Design the fixed foot of a bench robot arm, 1,000 a year. Origin: swivel axis at bench level; x ahead, y left, z up.

- Bench: M10 threads at (±96, ±96); 8 mm dowels at (±78, −96) and (96, 78).
- Swivel reducer: its 114 mm end rests at z = 64, with sixteen M5 threads, 10 deep, on a 100 circle, and a 3 mm dowel hole at (50, 0), midway between two of them. A 30 mm cable pipe with a 50 x 3 flange stands in its middle; grease above must not leak down.
- Turret: skirt of 131 inside radius, from z = 124 to a ceiling at 137. Its stop screw sweeps radii 118 to 136 down to z = 110. With the swivel at zero, a 4 mm pin comes down through the ceiling at radius 106, 135° from x toward y.
- Stop: a 12 mm rod runs crosswise at x = −130.5, z = 95, with a 31 x 22 slide between two sleeves, 25 x 50.
- Connector panel, 164 x 98: at x = −250, centred at z = 55.5. Six M4 screws, at y = 0 and ±76, 43 above and below its centre.
- Battery and its board, together 38 x 53 x 62 deep: from the left at x = −190, z = 52. Their plate has two M3 screws, 33.5 above and below that point.

Loads: 281 N m about the axis, 260 N m tipping, 2.4 kN mean along the rod.

The part is a drum for the reducer and a box for the connectors. One A356 sand casting round a single core gives both, at a tooling cost that 1,000 a year can bear.

The deck is 12 thick, from z = 52 to 64, so M5 x 20 screws from below enter the reducer by 8. A 176 well leaves room for the driver and for the cables' turn into the pipe. A 3 mm rim centres the reducer. An O-ring in a recess round the pipe's flange seals against the reducer's face, and retaining compound under the flange closes the way into the cable bore; it takes both to keep the grease up.

The drum's 113 radius stays inside the stop screw's path. Its top, at z = 130, stands 6 up inside the skirt. The box ends at z = 108, under that screw, and has walls of about 8 mm. A trough in its roof holds slide and sleeves; its sides keep the slide upright.

The foot is 228 square and 10 thick, with 21 mm spot faces for M10 washers. Milling from below, above and behind finishes the main seats; a jig guides the rod's hole and the battery plate's threads.

The model, in FreeCAD:

```python
"""Base."""

import math
import FreeCAD as App
import Part
from FreeCAD import Vector

STOCK = 2  # on cast faces that are machined
DRAFT = 1.5
LEAD = 0.5  # lead-in chamfer of seats and spigots
PITCH = {3: 0.5, 4: 0.7}
CLEAR = {5: 5.5}
POINT = 140  # drill point
GLAND_W = 2
GLAND_H = 1.15
UP, DOWN, AHEAD = Vector(0, 0, 1), Vector(0, 0, -1), Vector(1, 0, 0)
FAR, NEAR = Vector(0, 1, 0), Vector(0, -1, 0)


def level(z):
    return App.Placement(Vector(0, 0, z), App.Rotation())


def side(y):
    return App.Placement(Vector(0, y, 0), App.Rotation(Vector(1, 0, 0), 90))


def across(x):
    return App.Placement(Vector(x, 0, 0), App.Rotation(Vector(1, 1, 1), 120))


def polar(r, angle):
    return r * math.cos(math.radians(angle)), r * math.sin(math.radians(angle))


def ring(z, circle, count, first=0):
    """The points of a bolt circle."""
    return [(*polar(circle / 2, first + 360 * k / count), z) for k in range(count)]


def lean(height, angle=DRAFT):
    return height * math.tan(math.radians(angle))


def corners(u0, u1, v0, v1, r):
    """The four circles of a rounded rectangle."""
    return [(u1 - r, v0 + r, r), (u1 - r, v1 - r, r), (u0 + r, v1 - r, r), (u0 + r, v0 + r, r)]


def join(runs):
    """A closed wire through corners; each is one point, or the three points of an arc."""
    edges = []
    for run, onward in zip(runs, runs[1:] + runs[:1]):
        if len(run) == 3:
            edges.append(Part.Arc(*run).toShape())
        edges.append(Part.LineSegment(run[-1], onward[0]).toShape())
    return Part.Wire(edges)


def wrap(plane, circles, grow=0):
    """The outline that runs anticlockwise round circles (u, v, r) on their tangents."""
    circles = [(Vector(u, v, 0), r + grow) for u, v, r in circles]
    outs = []
    for (a, ra), (b, rb) in zip(circles, circles[1:] + circles[:1]):
        angle = -math.degrees(math.acos((ra - rb) / (b - a).Length))
        outs.append(App.Rotation(Vector(0, 0, 1), angle).multVec((b - a).normalize()))
    runs = []
    for (c, r), come, go in zip(circles, outs[-1:] + outs[:-1], outs):
        runs.append((c + come * r, c + (come + go).normalize() * r, c + go * r))
    wire = join(runs)
    wire.Placement = plane
    return wire


def outline(points):
    """A polygon of points (r, z); a corner (r, z, radius) is rounded."""
    places = [Vector(p[0], 0, p[1]) for p in points]
    runs = []
    for k, p in enumerate(points):
        corner = places[k]
        if len(p) == 2:
            runs.append((corner,))
            continue
        a = (places[k - 1] - corner).normalize()
        b = (places[(k + 1) % len(places)] - corner).normalize()
        half = a.getAngle(b) / 2
        reach = p[2] / math.tan(half)
        middle = (a + b).normalize() * (p[2] / math.sin(half) - p[2])
        runs.append((corner + a * reach, corner + middle, corner + b * reach))
    return join(runs)


def spin(profile):
    """Revolves a half section (r, z) about Z."""
    return Part.Face(outline(profile)).revolve(Vector(0, 0, 0), Vector(0, 0, 1), 360)


def prism(plane, circles, height, way, draft=0):
    """Extrudes a wrapped outline along a way, with draft."""
    if draft:
        end = wrap(plane, circles, -lean(height, draft))
        end.translate(way * height)
        return Part.makeLoft([wrap(plane, circles), end], True, True)
    return Part.Face(wrap(plane, circles)).extrude(way * height)


def holes(kind, at, way, d, depth, through=False, point=POINT):
    """Tools for like holes. kind: drill (clearance), tap, ream, seat (flat floor) or bore (a fit, with its lead-in)."""
    r = d / 2
    mouth = [(r + LEAD, 0), (r, LEAD)] if kind == "bore" else [(r, 0)]
    end = [(0, depth)]
    if kind in ("tap", "ream") and not through:
        # the drill that goes before a tap or reamer
        if kind == "tap":
            core, full = round((d - PITCH[d]) * 20 + 0.01) / 20, depth + min(3 * PITCH[d], 3)
        else:
            core, full = d - 0.2, depth + 1
        end = [(core / 2, depth), (core / 2, full), (0, full + core / 2 / math.tan(math.radians(POINT / 2)))]
    if kind == "drill" and not through:
        end = [(0, depth + r / math.tan(math.radians(point / 2)))]
    tool = spin([(0, 0), *mouth, (r, depth), *end])
    turn = App.Rotation(Vector(0, 0, 1), way)
    return [tool.transformed(App.Placement(Vector(p), turn).toMatrix()) for p in at]


# small face of the swivel reducer
GEAR_SMALL_D, GEAR_SMALL_CIRCLE, GEAR_SMALL_SCREWS = 114, 100, 16
DOWEL_D = 3
DOWEL_DEPTH = 5.3
ZERO_PIN = 4
SWIVEL_ZERO = (106, 135)
FOOT_W, FOOT_T, FOOT_R, FOOT_BOLTS, FOOT_HOLE = 228, 10, 20, 192, 11
FOOT_PIN_X, FOOT_PIN_D = 78, 8
FOOT_PAD_W, FOOT_PAD_OUT = 70, 2  # in the middle of the near edge and of the front edge
FOOT_SPOT, FOOT_RELIEF = 21, 30  # for ISO 7089 M10 washers; the cut runs on up the wall of the box
DRUM_R, DRUM_TOP, DRUM_WALL = 113, 130, 10
BOX_X, BOX_W, BOX_BOTTOM, BOX_TOP, BOX_WALL = -250, 172, 3, 108, 8
BOX_MOUTH = (-69, 69, 19, 92)
DECK_LOW, DECK_Z, DECK_RIM = 52, 64, 3
WELL_D, DECK_BORE = 176, 40
TROUGH_W, TROUGH_L, TROUGH_FLOOR, TROUGH_WALL = 35, 121, 78, 7
ROD_X, ROD_Z, ROD_D, ROD_L, ROD_END, ROD_HOLE, ROD_SCREW_Y = -130.5, 95, 12, 160, -76, 12.2, 72
BATTERY_X, BATTERY_Z, BATTERY_WINDOW, BATTERY_SCREWS = -190, 52, (-21.5, 21.5, -28, 28), [(0, -33.5), (0, 33.5)]  # in the box's far side
PANEL_Z = 55.5
SWIVEL_CLIP = 16  # bore of a rubber-lined P-clip
SWIVEL_CLIP_REACH = SWIVEL_CLIP / 2 + 7


def base_skin():
    box = corners(BOX_X - STOCK - 2, 0, -BOX_W / 2, BOX_W / 2, 5)
    skin = prism(level(BOX_BOTTOM), box, BOX_TOP - BOX_BOTTOM, UP, 1)
    skin = skin.makeFillet(3, [e for e in skin.Edges if e.BoundBox.ZMin > BOX_TOP - 0.1])

    # the drum's wall runs on down inside the foot
    bottom = DRUM_R + lean(FOOT_T - BOX_BOTTOM, 1)
    top = DRUM_R - lean(DRUM_TOP - FOOT_T, 1)
    drum = spin([(0, BOX_BOTTOM), (bottom, BOX_BOTTOM), (top, DRUM_TOP, 2), (0, DRUM_TOP)])
    skin = skin.fuse(drum).removeSplitter()

    def on_drum(v):
        return abs(math.hypot(v.X, v.Y) - DRUM_R + lean(v.Z - FOOT_T, 1)) < 0.01

    # where the box meets the drum
    seam = [e for e in skin.Edges
            if BOX_BOTTOM + 1 < e.CenterOfMass.z < BOX_TOP + 1 and e.CenterOfMass.x < 0
            and all(on_drum(v) for v in e.Vertexes)]
    skin = skin.makeFillet(5, seam)

    foot = corners(-FOOT_W / 2, FOOT_W / 2, -FOOT_W / 2, FOOT_W / 2, FOOT_R)
    half, edge = FOOT_PAD_W / 2, FOOT_W / 2 + FOOT_PAD_OUT
    pads = [corners(-half, half, -edge, 15 - edge, 2), corners(edge - 15, edge, -half, half, 2)]
    for plate in [foot] + pads:
        skin = skin.multiFuse([
            prism(level(BOX_BOTTOM), plate, FOOT_T - BOX_BOTTOM, UP, 2),
            prism(level(BOX_BOTTOM), plate, BOX_BOTTOM + STOCK, DOWN, 2),
        ]).removeSplitter()

    trough = corners(ROD_X - TROUGH_W / 2, ROD_X + TROUGH_W / 2, -TROUGH_L / 2, TROUGH_L / 2, 3)
    return skin.cut(prism(level(BOX_TOP + 6), trough, BOX_TOP + 6 - TROUGH_FLOOR, DOWN, DRAFT))


def base_room():
    inside, boss = DRUM_R - DRUM_WALL, GEAR_SMALL_D / 2 + 7
    y, top = BOX_W / 2 - BOX_WALL - 1, BOX_TOP - BOX_WALL
    room = prism(across(BOX_X + 12), corners(-y, y, BOX_BOTTOM + BOX_WALL, top, 6), -BOX_X - 12, AHEAD)
    room = room.cut(Part.makeCylinder(DRUM_R - 1, DRUM_TOP - DECK_LOW, Vector(0, 0, DECK_LOW)))
    trough = corners(ROD_X - TROUGH_W / 2 - TROUGH_WALL, -60, TROUGH_FLOOR - TROUGH_WALL, BOX_TOP + 10, 8)
    room = room.cut(prism(side(-y - 1), trough, 2 * (y + 1), FAR))
    for way in (-1, 1):  # cored out between the trough and the drum
        core = [(-103.5, way * 51, 2.5), (-88, way * 73.5, 3), (-103, way * 73.5, 3)][::way]
        room = room.fuse(prism(level(DECK_LOW), core, top - DECK_LOW - 1, UP))
    room = room.fuse(prism(across(BOX_X - 10), corners(*BOX_MOUTH, 8), 30, AHEAD))
    window = [(BATTERY_X + u, BATTERY_Z + v, r) for u, v, r in corners(*BATTERY_WINDOW, 4)]
    room = room.fuse(prism(side(y - 1), window, BOX_WALL + 10, FAR))
    room = room.fuse(spin([
        (0, -10), (WELL_D / 2, -10), (WELL_D / 2, FOOT_T + 1, 2), (inside, FOOT_T + 1, 5), (inside, DECK_LOW, 5),
        (boss + 3, DECK_LOW), (boss, DECK_LOW - STOCK), (DECK_BORE / 2 - STOCK, DECK_LOW - STOCK),
        (DECK_BORE / 2 - STOCK, DECK_Z + STOCK), (boss - 9, DECK_Z + STOCK), (boss - 9, DECK_Z + DECK_RIM + STOCK),
        (boss, DECK_Z + DECK_RIM + STOCK), (boss + 4, DECK_Z - 2), (inside, DECK_Z - 2, 5),
        (inside, DRUM_TOP + 10), (0, DRUM_TOP + 10),
    ])).removeSplitter()
    return room.cut(Part.makeCylinder(7, 16, Vector(*polar(*SWIVEL_ZERO), DRUM_TOP - 16)))


PIPE_1 = (30, 26, 50, 3)
PANEL_SCREWS = [(u, v) for u in (-76, 0, 76) for v in (-43, 43)]
FOOT_BOLTS_AT = [(x, y) for x in (-FOOT_BOLTS / 2, FOOT_BOLTS / 2) for y in (-FOOT_BOLTS / 2, FOOT_BOLTS / 2)]
BASE_EARTH, BASE_CLIP = (-22, -28, DECK_LOW), (-32, SWIVEL_CLIP_REACH, DECK_LOW)  # on the bare face under the deck
BASE_BELOW = [
    # face under the deck
    *holes("seat", [(0, 0, DECK_LOW - STOCK)], UP, GEAR_SMALL_D, STOCK),
    # cable bore
    *holes("seat", [(0, 0, DECK_LOW)], UP, DECK_BORE, DECK_Z - DECK_LOW + STOCK, True),
    # swivel reducer screws
    *holes("drill", ring(DECK_LOW, GEAR_SMALL_CIRCLE, GEAR_SMALL_SCREWS, 180 / GEAR_SMALL_SCREWS), UP, CLEAR[5], DECK_Z - DECK_LOW, True),
    # earth and clip screws
    *holes("tap", [BASE_EARTH, BASE_CLIP], UP, 4, 7.5),
    # floor bolts
    *holes("drill", [(x, y, 0) for x, y in FOOT_BOLTS_AT], UP, FOOT_HOLE, FOOT_T, True),
    # locating holes
    *holes("ream", [(-FOOT_PIN_X, -FOOT_BOLTS / 2, 0), (FOOT_PIN_X, -FOOT_BOLTS / 2, 0), (FOOT_BOLTS / 2, FOOT_PIN_X, 0)], UP, FOOT_PIN_D, FOOT_T, True),
]
BASE_ABOVE = [
    # rim of the deck
    *holes("seat", [(0, 0, DECK_Z + DECK_RIM + STOCK)], DOWN, GEAR_SMALL_D + 20, STOCK),
    # reducer seat
    *holes("bore", [(0, 0, DECK_Z + DECK_RIM)], DOWN, GEAR_SMALL_D, DECK_RIM),
    # O-ring recess round the mouth of the cable pipe's seat
    *holes("seat", [(0, 0, DECK_Z)], DOWN, PIPE_1[2] + 2 * GLAND_W, GLAND_H),
    # seat of the cable pipe, in the floor of an O-ring's recess
    *holes("bore", [(0, 0, DECK_Z - GLAND_H)], DOWN, PIPE_1[2], PIPE_1[3] - GLAND_H),
    # dowel: clocks the swivel reducer
    *holes("ream", ring(DECK_Z, GEAR_SMALL_CIRCLE, 1), DOWN, DOWEL_D, DOWEL_DEPTH),
    # spot faces
    *holes("seat", [(x, y, FOOT_T + FOOT_RELIEF) for x, y in FOOT_BOLTS_AT], DOWN, FOOT_SPOT, FOOT_RELIEF + 0.5),
    # zeroing hole
    *holes("ream", [(*polar(*SWIVEL_ZERO), DRUM_TOP)], DOWN, ZERO_PIN, 8),
    # set screw of the stop rod
    *holes("tap", [(ROD_X, ROD_SCREW_Y, BOX_TOP)], DOWN, 4, BOX_TOP - ROD_Z - ROD_D / 2 + 1.5),
]
# panel screws
BASE_BEHIND = holes("tap", [(BOX_X, u, PANEL_Z + v) for u, v in PANEL_SCREWS], AHEAD, 4, 8.5)
BATTERY_AT = App.Placement(
    Vector(BATTERY_X, BOX_W / 2 - lean(BATTERY_Z - BOX_BOTTOM, 1), BATTERY_Z),
    App.Rotation(Vector(1, 0, 0), 1 - 90) * App.Rotation(Vector(0, 0, 1), 180),
)
BASE_JIG = [
    # stop rod
    *holes("drill", [(ROD_X, ROD_END + ROD_L + 1, ROD_Z)], NEAR, ROD_HOLE, ROD_L + 1, point=118),
    # battery plate screws
    *holes("tap", [BATTERY_AT.multVec(Vector(u, v, 0)) for u, v in BATTERY_SCREWS], BATTERY_AT.Rotation.multVec(DOWN), 3, BOX_WALL + 1.5, True),
]


def make_base():
    base = base_skin().cut(base_room())
    # faced off underneath and behind
    base = base.common(Part.makeBox(400, 300, 150, Vector(BOX_X, -150, 0))).removeSplitter()
    return base.cut(BASE_BELOW + BASE_ABOVE + BASE_BEHIND + BASE_JIG).removeSplitter()


result = make_base()
Part.show(result)
```
